The lower arm of a portable robot has two metal side bars, and the back edge of each gets knocked when the robot is carried or loaded. This part takes those knocks over the lower half of the edge. A bar is 13 mm thick, with round ends of 17 mm radius at the shoulder and 14.5 mm at the elbow, 198 mm apart, joined by a hollow curve of 800 mm radius. On one of the bars a set screw in this edge, level with the shoulder axis, must stay within reach. Nothing may overhang the bar's sides. It lives outdoors in sun and rain, and 400 are wanted a year.

Knocks call for something soft that stands sun and rain, so I choose EPDM, moulded to the bar's curve and bonded on. It needs no holes in the bar.

The strip is 8 mm wide on the 13 mm edge, so it stays inside both sides. It starts 20 mm from the shoulder axis, clear of the set screw, and ends at 104 mm, just past the middle.

Most of it is 3.5 mm thick. The last 14 mm are 8 mm thick, because the bar's edge is at its most hollow there. At 6 mm the rubber would only come level with the straight line between the bar's two round ends. The strip's start stands 1.4 mm beyond that line, so a flat object as long as the bar would land there and on the bare metal at the elbow, and miss the thick end by 0.8 mm. At 8 mm that end stands 2 mm beyond the line. Such an object, pressed anywhere over the strip, then touches only rubber, and stays over 1.5 mm clear of the metal at the elbow and over 1.2 mm clear of that at the shoulder. Pressed nearer the elbow, it still tips onto the metal there, but the elbow lies outside the lower half, which is all that this part has to guard. Pressed within 20 mm of the shoulder axis, it tips onto the metal at the shoulder. That is in the lower half and remains a weak spot, which the strip leaves bare for the set screw.

CAD program (CadQuery, mm):

```python
"""Link bumper. A rubber fender on the back of a link bar."""

from math import sqrt
import cadquery as cq

LINK_LENGTH = 198
LINK_ENDS = (17, 14.5)
LINK_WAIST_R = 800
BUMPER_SPAN = (20, 104)

# Centre of the hollow arc that joins the link's two round ends
r0, r1 = LINK_ENDS
cx = ((LINK_WAIST_R + r0) ** 2 - (LINK_WAIST_R + r1) ** 2 + LINK_LENGTH ** 2) / (2 * LINK_LENGTH)
cy = sqrt((LINK_WAIST_R + r0) ** 2 - cx ** 2)


def edge(x, grow=0):
    """The point at x on the link's waist, grown outwards."""
    return (x, cy - sqrt((LINK_WAIST_R - grow) ** 2 - (x - cx) ** 2))


x0, x1 = BUMPER_SPAN
step = x1 - 14

# The thick end keeps a long flat object off the bare metal at the elbow
bumper = (
    cq.Workplane("XY")
    .moveTo(*edge(x0))
    .threePointArc(edge((x0 + x1) / 2), edge(x1))
    .lineTo(*edge(x1, 8))
    .threePointArc(edge((x1 + step) / 2, 8), edge(step, 8))
    .lineTo(*edge(step, 3.5))
    .threePointArc(edge((step + x0) / 2, 3.5), edge(x0, 3.5))
    .close()
    .extrude(8)
)

result = bumper
```
